- Ties an equipment rack to the bulkhead of a dry underwater hull.
- Datum: hull axis, y sideways, z up. The bulkhead's flat face lies at the bottom of a 150 mm bore that keeps this width for 5 mm, then widens.
- Bulkhead threads: M4 at (±40, 49) and (±48, -42).
- Rack: four 10 mm square bars butt against the other side at (±62, 5) and (±23, -60), each with an M4 thread in its end.
- Five fittings in the bulkhead lie within 41 of the axis, and their leads must pass.
- Load: the rack weighs about 8 kg and may hang from the bulkhead when it is drawn out upright, 80 N.
- Dry inside. One per vehicle, 40 a year.

Everything here lies in one plane, so it is a laser-cut plate, with the screw holes drilled and countersunk afterwards. At 149 across it drops into the 150 bore and is roughly centred before any screw goes in.

The bars are screwed from the bulkhead side, where nothing may stand proud. The M4 heads are therefore countersunk 0.3 below the face. In 4.76 mm plate the countersink takes 2.5, which leaves 2.2 of straight hole. The load is only 20 N a bar.

A 92 mm opening clears all five fittings. The top is cut flat at 62, and a gap 50 wide runs from there into the opening, so leads can be laid in from the side. What is left is a C about 28 wide, with room for all eight screws. It is 6061-T6, tumbled to take off the burrs, and needs no coating in the dry.

CAD program (CadQuery, mm):

```python
"""End disc. It lies flat: x is the hull's y, and y its z. z = 0 is the face on the bulkhead, and the rack is toward +z."""

import cadquery as cq

HEAD_SUNK = 0.3  # depth of countersunk heads under the face
RACK_R = 74.5
RACK_TOP = 62
DISC_T = 4.76
DISC_OPEN_R = 46
LEAD_GAP = (50, 36)
UPPER_RAIL = (62, 5)
LOWER_RAIL = (23, -60)
RAILS = [(side * y, z) for y, z in (UPPER_RAIL, LOWER_RAIL) for side in (1, -1)]
DISC_SCREWS = [(40, 49), (-40, 49), (48, -42), (-48, -42)]

disc = (
    cq.Workplane("XY")
    .circle(RACK_R)
    .circle(DISC_OPEN_R)
    .extrude(DISC_T)
    # flat top
    .moveTo(0, RACK_TOP + 20)
    .rect(2 * RACK_R, 40)
    .cutThruAll()
    # gap for leads, from the flat top into the opening
    .moveTo(0, RACK_TOP)
    .rect(LEAD_GAP[0], 2 * (RACK_TOP - LEAD_GAP[1]))
    .cutThruAll()
)

# The holes start at the face on the bulkhead; "back" looks along -z, with x reversed.
disc = (
    disc.copyWorkplane(cq.Workplane("back"))
    .pushPoints(RAILS)
    .cskHole(4.5, 8.96 + 2 * HEAD_SUNK, 90)
    .copyWorkplane(cq.Workplane("back"))
    .pushPoints(DISC_SCREWS)
    .hole(4.5)
)

result = disc
```
